Two telescoping tubes in a crutch each need an end piece that guides the tube and limits its locking button. The datum is the buried end of the inner tube, on its axis.

The inner tube is 19 mm outside with a 16 mm bore, and slides in a 19.6 mm bore. It has a 3.5 mm hole 5 mm in from the datum, on the button's side. The button is 40 mm in on one tube and 45 mm on the other. At rest its inner end lies 4.64 mm from the axis on its own side. It must move inward 6.4 mm and then stop; at 7.6 mm it would drop out of its hole. Its spring lies on the opposite wall, from 48 mm inward at the nearest.

Side force at the tube's end reaches 550 N. The piece must go in without screws or glue. One design for both tubes, please: 120,000 a year.

This piece slides on aluminium and must hold itself in, so it is moulded in acetal. A rim 19.3 mm across and 5 mm long stands beyond the tube's end. It leaves 0.15 mm a side in the outer bore and takes 550 N at about 6 MPa, and the aluminium end doesn't rub.

The shank is 15.9 mm across, with six small ribs that crush from 16.1 mm into the 16 mm bore. They take up tolerance at a modest pressing force. A barb 0.5 mm high snaps into the side hole. The middle is open, which thins the shank's wall to about 1.6 mm. The rim is still 3.4 mm thick and the blade 3 mm at its root, so the walls aren't even. The rim shrinks more than the shank, and the mould is corrected after the first shots to bring it to 19.3 mm.

A blade 3 mm wide at its root runs inward along the wall opposite the button. Its edge lies 1.76 mm past the axis at the 40 mm button, 6.4 mm from the button's rest. It ends at 45.5 mm, so it also reaches the 45 mm button and stays 2.5 mm short of the nearest spring. Draft of 0.6 degrees changes the second stop by only 0.05 mm. The gate sits on the rim's end face, which doesn't slide, so the thickest wall is fed first and packed until it sets.

The model, in CadQuery:

```python
"""Guide plug. Its rim centres the buried tube end; its blade keeps the button from being pushed out of its hole."""

import math
import cadquery as cq

DRAFT = 0.6  # on moulded walls
LEAN = math.tan(math.radians(DRAFT))
INNER_D = 19
INNER_WALL = 1.5
INNER_BORE = INNER_D - 2 * INNER_WALL
LEG_BUTTON, STEM_BUTTON = 45, 40  # from each inner tube's buried end to its button
STAKE_HEAD_H = 1
STRIP_T = 0.61
STRIP_W = 10
SEAT = math.sqrt(INNER_BORE**2 - STRIP_W**2) / 2  # the strip's edges lie on the bore
STROKE = 6.4  # takes the dome inside the main tube's bore
PLUG_RIM_D, PLUG_RIM, PLUG_L, PLUG_WALL = 19.3, 5, 10, 1.6
BLADE_W = 3
BARB_H = 0.5
CRUSH_RIBS, CRUSH_W, CRUSH_FIT, CRUSH_ROOM = 6, 0.8, 0.1, 0.1  # ribs on a plug's shank: their interference, and the play between them
PIP_IN = 5


def crush_ribs():
    """V-ribs along a plug's shank, with straight crests and a lead-in."""
    foot, crest, length = INNER_BORE / 2 - 1, (INNER_BORE + CRUSH_FIT) / 2, PLUG_L - 0.5
    envelope = (
        cq.Workplane("XZ")
        .polyline([(crest, 0), (crest, length - 1), (foot, length), (foot, 0)])
        .close()
        .revolve(360, (0, 0, 0), (0, 1, 0))
    )
    return (
        cq.Workplane("XY")
        .polarArray(foot, 180 / CRUSH_RIBS, 360, CRUSH_RIBS)
        .polygon(4, 2 * (crest - foot + CRUSH_W / 2))
        .extrude(length, taper=DRAFT)
        .intersect(envelope)
    )


def plug_bore(rim):
    radius, length = INNER_BORE / 2 - PLUG_WALL, PLUG_L + rim
    return cq.Workplane(obj=cq.Solid.makeCone(radius - length * LEAN, radius, length, pnt=cq.Vector(0, 0, -rim)))


def plug(rim_d, rim):
    """An open bush that is pressed into an inner tube on its ribs, until its barb snaps into a hole."""
    shank = (INNER_BORE - CRUSH_ROOM) / 2
    body = (
        cq.Workplane("XZ")
        .polyline([
            (0, -rim),
            (rim_d / 2 - rim * LEAN, -rim),
            (rim_d / 2, 0),
            (shank, 0),
            (shank - PLUG_L * LEAN, PLUG_L),
            (0, PLUG_L),
        ])
        .close()
        .revolve(360, (0, 0, 0), (0, 1, 0))
        .faces("<Z or >Z")
        .edges()
        .chamfer(0.5)
    )
    pip = (
        cq.Workplane("XZ", origin=(-INNER_BORE / 2, 0, PIP_IN))
        .polyline([(0.5, -1.1), (-BARB_H, -1.1), (-BARB_H, -0.6), (0.5, 2.5)])
        .close()
        .extrude(0.9, both=True)
    )
    return body.union(crush_ribs()).cut(plug_bore(rim)).union(pip)


stop = STRIP_T + STAKE_HEAD_H + STROKE - SEAT
blade = (
    cq.Workplane("XY", origin=(stop - (PLUG_RIM + STEM_BUTTON) * LEAN, 0, -PLUG_RIM))
    .rect(INNER_BORE / 2 - stop + 0.2, BLADE_W, centered=(False, True))
    .extrude(PLUG_RIM + LEG_BUTTON + 0.5, taper=DRAFT)
)

result = plug(PLUG_RIM_D, PLUG_RIM).union(blade)
```
